- Lower rim of a floor robot's front bumper. It closes the bumper from below, carries it and guides its movement: 4 mm back, 3 mm to each side, and centred again when released.
- Datum: robot's centre on the floor, front at -y.
- Bumper: wall between radius 137 and 140, lower edge at z = 20. Four screw bosses, about 4 mm across, at radius 135, at ±32 and ±81.5 degrees from straight ahead.
- Chassis: two posts at x = ±106.5, y = -46, with a shoulder at z = 24.2 and a 4.8 mm spigot up to z = 26.7, capped by a 9 mm washer. At the nose, a gap from z = 24 to 26.7.
- The chassis nose has a radius of up to 124.5 below z = 21. Over it, from z = 21.5 to 24, a ledge reaches out to radius 128.3. The ledge is notched where the rim's guides pass: 21 mm wide at the nose, and from y = -55.6 to -36.4 beside each post.
- Sprung levers press the bumper forward.
- Worst knock: 1.8 kg at 0.25 m/s.
- 50,000 a year.

Guiding a bumper in two directions usually takes several pieces; here the rim does it with two windows. Each side tab is 2.2 mm thick and has a kite-shaped window round its post. The kite's blunt corner centres the bumper when the levers push it out. The other corners end the travel at 4 mm back and 3 mm to each side. A third tab, 12 mm wide, keeps the nose at its height.

The rim itself runs from radius 129 to 138.4 and starts 13 mm above the floor. At the nose that leaves 4.5 mm to the chassis, more than the stroke.

It is moulded in ABS. The tabs stand above the rim, so cavity and core meet along their edges; those faces lean by 3 degrees. Small collars take the bumper's bosses, and the screw heads sit in 4.7 mm wells from below, out of the way of the floor.

CAD program (FreeCAD, mm):

```python
"""Bumper rim."""

import math
import FreeCAD as App
import Part
from FreeCAD import Vector

DRAFT = 0.6
SHUT_OFF = 3  # lean of the edges along which cavity and core close on each other
SMALL_CLEAR = 2.5
NOSE_R = 124.5
BRIM_R = 132
BUMPER_Z = 20
BUMPER_STROKE = 4
BUMPER_SWAY = 3, 1.2  # a knock on its flank moves it so far across and back
BUMPER_END = [(150, -2.5), (120, -16)]
LOWER_RIM_R, LOWER_RIM_Z = (129, 138.4), 13
BUMPER_SCREW_R, BUMPER_SCREW_ANGLES, BUMPER_SCREW_Z = 135, (-81.5, -32, 32, 81.5), 18.4
TAB_POST, TAB_Z, TAB_T, NOSE_TAB_W = (106.5, -46), 24.2, 2.2, 12
SPIGOT_D = 4.8


def lean(height, angle):
    return abs(height) * math.tan(math.radians(angle))


def polygon(points, z):
    return Part.makePolygon([Vector(x, y, z) for x, y in [*points, points[0]]])


def grown(points, margin):
    """An outline, listed anticlockwise, with its sides moved out by the margin."""
    corners = []
    for a, b, c in zip([points[-1], *points[:-1]], points, [*points[1:], points[0]]):
        before = Vector(b[1] - a[1], a[0] - b[0], 0).normalize()
        after = Vector(c[1] - b[1], b[0] - c[0], 0).normalize()
        shift = (before + after) * (margin / (1 + before.dot(after)))
        corners.append((b[0] + shift.x, b[1] + shift.y))
    return corners


def paired(shape):
    """A shape of the right side, with its mirror image."""
    return [shape, shape.mirror(Vector(0, 0, 0), Vector(1, 0, 0))]


def drafted(points, z0, z1, angle=DRAFT):
    """The outline at z0, extruded to z1 and narrowing toward it by the draft."""
    end = grown(points, -lean(z1 - z0, angle))
    return Part.makeLoft([polygon(points, z0), polygon(end, z1)], True, True)


def drafted_disc(diameter, z0, z1, angle=DRAFT, x=0):
    radius = diameter / 2
    return Part.makeCone(radius, radius - lean(z1 - z0, angle), z1 - z0, Vector(x, 0, z0))


def turned(profile):
    """A profile in (radius, z), revolved about the Z axis."""
    points = [Vector(r, 0, z) for r, z in [*profile, profile[0]]]
    return Part.Face(Part.makePolygon(points)).revolve(Vector(0, 0, 0), Vector(0, 0, 1), 360)


def at_screws(shape):
    """Copies of a shape at (BUMPER_SCREW_R, 0), turned to each bumper screw."""
    return Part.makeCompound([shape.rotated(Vector(0, 0, 0), Vector(0, 0, 1), angle - 90) for angle in BUMPER_SCREW_ANGLES])


def bumper_plan():
    return [*BUMPER_END, *[(-x, y) for x, y in BUMPER_END[::-1]], (-150, -150), (150, -150)]


def tab_blocks(top):
    """The bumper's three guide tabs, spreading toward the rim."""
    (x, y), end = TAB_POST, TAB_POST[0] - BUMPER_SWAY[0] - SPIGOT_D / 2 - 2.3
    side = [(end, y - 3.5), (x - 1.5, y - 9), (BRIM_R + 2, y - 9), (BRIM_R + 2, y + 5), (end + 2.5, y + 5), (end, y + 2.5)]
    half, front, back = NOSE_TAB_W / 2, -BRIM_R - 2, -NOSE_R + 4
    nose = [(-half, front), (half, front), (half, back), (-half, back)]
    spread = lean(TAB_Z - LOWER_RIM_Z, SHUT_OFF)
    side_block, nose_block = (drafted(grown(outline, spread), LOWER_RIM_Z, top, SHUT_OFF) for outline in (side, nose))
    return Part.makeCompound([*paired(side_block), nose_block])


def tab_window():
    """A kite round the post: its blunt apex centres the bumper at rest, and its corners end the travel back and to each side."""
    (x, y), (sway, back), radius = TAB_POST, BUMPER_SWAY, SPIGOT_D / 2 + 0.02
    kite = polygon([(x, y), (x - sway, y - back), (x, y - BUMPER_STROKE), (x + sway, y - back)], TAB_Z)
    return Part.Face(kite).makeOffset2D(radius).extrude(Vector(0, 0, TAB_T))


inner, outer = LOWER_RIM_R
uprights = turned([(inner, LOWER_RIM_Z + 3), (inner + 2.4, LOWER_RIM_Z + 2), (inner + 2.2, TAB_Z + TAB_T),
                   (0, TAB_Z + TAB_T), (0, TAB_Z), (inner - 0.1, TAB_Z)])
uprights = uprights.common(tab_blocks(TAB_Z + TAB_T))

rim = turned([(inner + 0.1, LOWER_RIM_Z + 0.6), (inner + 0.6, LOWER_RIM_Z), (inner + 1.4, LOWER_RIM_Z),
              (outer - 0.05, BUMPER_Z - 2.4), (outer, BUMPER_Z), (outer - 2.2, BUMPER_Z), (outer - 2.4, BUMPER_Z - 1),
              (inner + 2, LOWER_RIM_Z + 3), (inner, LOWER_RIM_Z + 3)])
rim = rim.common(drafted(bumper_plan(), BUMPER_Z, LOWER_RIM_Z - 1, SHUT_OFF))
rim = rim.fuse(uprights)

seats = at_screws(drafted_disc(6.9, LOWER_RIM_Z, BUMPER_Z, 1.5, BUMPER_SCREW_R))
seats = seats.common(turned([(inner, LOWER_RIM_Z + 0.5), (outer - 0.4, BUMPER_Z - 1.6), (outer - 0.4, BUMPER_Z), (inner, BUMPER_Z)]))
rim = rim.fuse(seats)
rim = rim.cut(at_screws(drafted_disc(4.7, LOWER_RIM_Z, BUMPER_SCREW_Z, 1.2, BUMPER_SCREW_R)))
rim = rim.cut(at_screws(Part.makeCylinder(SMALL_CLEAR / 2, BUMPER_Z - LOWER_RIM_Z, Vector(BUMPER_SCREW_R, 0, LOWER_RIM_Z))))
rim = rim.cut(Part.makeCompound(paired(tab_window())))

# they take the bumper's bosses
collar = turned([(2.15, BUMPER_Z), (3.2, BUMPER_Z), (3.17, BUMPER_Z + 1.3), (2.35, BUMPER_Z + 1.3), (2.17, BUMPER_Z + 0.8)])
collars = at_screws(collar.translated(Vector(BUMPER_SCREW_R, 0, 0)))
collars = collars.common(drafted_disc(2 * BUMPER_SCREW_R + 1.6, BUMPER_Z, BUMPER_Z + 2))
rim = rim.fuse(collars)

result = rim.removeSplitter()
Part.show(result)
```
